In a wavelength drive, a lead-screw nut moves this part 46 mm along a rail, and the part pushes a 4 mm steel pin that slides across its face. An error of 0.01 mm there shifts the reading by 0.25 nm.

Datum: x backward from the pin's contact plane, y from the screw's axis, z from the carriage's top.
- Pin: y 16 to 34.4, z 0 to 9.5, up to 5 N
- Nut: axis at z 11.5, body 10.2 mm, 22 mm flange against the contact plane, M3 screws at y ±8
- Carriage: centre at x 11.3, y -16; M3 holes spaced 10 mm in x and 15 mm in y
- 3 mm sensor pin pointing down at x 11.3, y 10
- End stop on the bench: meets the trailing edge at x 19.8, y 1 to 7, below z 2.5

Dry indoor air; 3,000 a year.

One flat, hard-wearing face has to stand square to a rail carriage, so an angle section is nearly the finished part. It is sawn from stainless 304 angle, 20 x 20 x 3 mm, and drilled in a jig. The back of the upright leg is then ground to leave 2.8 mm; that face carries the pin.

The piece is 65 mm long, from y -27 to 38. This covers the carriage at one end and leaves 3.6 mm beyond the pin's furthest line at the other. The foot has four 3.4 mm clearance holes for the carriage and a 3 mm hole for the sensor pin.

Rolled angle of this size has a root radius of about 3.5 mm. Two of the carriage holes are only 3.5 mm from the upright leg, so the 5.5 mm head of an M3 cap screw would meet the radius where it stands 1.3 mm above the foot, and could not seat. These two holes therefore have a 6 mm spot-face. It goes 0.1 mm into the foot, to z 2.9, so that the head gets a whole flat, and it stays 0.5 mm clear of the leg.

The upright leg has a 10.6 mm hole, so the nut's body has 0.2 mm all round and can settle on the screw before it is tightened. Its two M3 holes are tapped in the leg. The foot's plain edge, 19.8 mm behind the ground face, meets the end stop.

The part in build123d (millimetres):

```python
"""Pusher. An angle whose foot lies on the carriage; the sine pin runs on the ground back of its upright leg.
Here x counts from the leg's inner face, 2.8 behind the pin's contact plane."""

from math import radians, tan
from build123d import *

BEAM_Z = 80
BENCH_Z = 49
BEAM_H = BEAM_Z - BENCH_Z
SCREW_Y = 50
SCREW_Z = 73
RAIL_AT = (57, 66)
RAIL_Z = 51.5
CARRIAGE_H = 10
CARRIAGE_HOLES = [(x, y) for x in (-5, 5) for y in (-7.5, 7.5)]
PUSHER_T, PUSHER_Z, FLAG_AT, CARRIAGE_AT = 2.8, RAIL_Z + CARRIAGE_H, (8.5, 10), (8.5, SCREW_Y - RAIL_AT[1])
ANGLE_FOOT = 20
ANGLE_T = 3
ROOT_R = 3.5  # of the rolled angle
SPOT_D, SPOT_Z = 6, ANGLE_T - 0.1  # seats for the two screw heads that would meet the root radius
NUT_HOLES = [(-8, 0), (8, 0)]
CLEAR = 3.4
CUT = Mode.SUBTRACT


def facing(at, z_dir, x_dir):
    return Plane(at, x_dir, z_dir).location


def spots(place, points):
    return [tuple((place * Pos(*p)).position)[:2] for p in points]


def upright(x=0, z=BEAM_H):
    """On the upright leg of an angle, looking over its foot."""
    return facing((x, 0, z), (1, 0, 0), (0, 1, 0))


def rect(x0, x1, y0, y1, r=0):
    with BuildSketch() as sketch:
        with Locations(((x0 + x1) / 2, (y0 + y1) / 2)):
            RectangleRounded(x1 - x0, y1 - y0, r) if r else Rectangle(x1 - x0, y1 - y0)
    return sketch.face()


def prism(face, z0, z1, draft=0):
    """The face, extruded from z0 to z1; it narrows toward z1."""
    face, way = face if face.normal_at().Z > 0 else -face, (0, 0, abs(z1 - z0))
    solid = Solid.extrude_taper(face, way, draft) if draft else Solid.extrude(face, way)
    return Pos(0, 0, z0) * (solid if z1 > z0 else solid.mirror(Plane.XY))


def pins(points, d, z0, z1, draft=0):
    """Round bosses or holes, d across at z0; they narrow toward z1."""
    h, planes = abs(z1 - z0), [Plane((x, y, z0), (1, 0, 0), (0, 0, z1 - z0)) for x, y in points]
    return [Solid.make_cone(d / 2, d / 2 - h * tan(radians(draft)), h, p) if draft else Solid.make_cylinder(d / 2, h, p) for p in planes]


def pin(d, z0, z1, draft=0, at=(0, 0)):
    return pins([at], d, z0, z1, draft)[0]


PUSHER_Y, PUSHER_SCREWS = (-27, 38), spots(Pos(*CARRIAGE_AT), CARRIAGE_HOLES)

with BuildPart() as part:
    add([prism(rect(-PUSHER_T, ANGLE_FOOT - ANGLE_T, *PUSHER_Y), 0, ANGLE_T), prism(rect(-PUSHER_T, 0, *PUSHER_Y), 0, ANGLE_FOOT)])
    fillet(part.edges().sort_by_distance((0, 0, ANGLE_T))[0], ROOT_R)
    add(pins(PUSHER_SCREWS[:2], SPOT_D, SPOT_Z, ANGLE_T + ROOT_R), mode=CUT)
    add(pins(PUSHER_SCREWS, CLEAR, 0, ANGLE_T) + [pin(3, 0, ANGLE_T, at=FLAG_AT)], mode=CUT)
    add([upright(0, SCREW_Z - PUSHER_Z) * hole for hole in (pin(10.6, -ANGLE_T, ROOT_R), *pins(NUT_HOLES, 3, -ANGLE_T, 0))], mode=CUT)

result = part.part
```
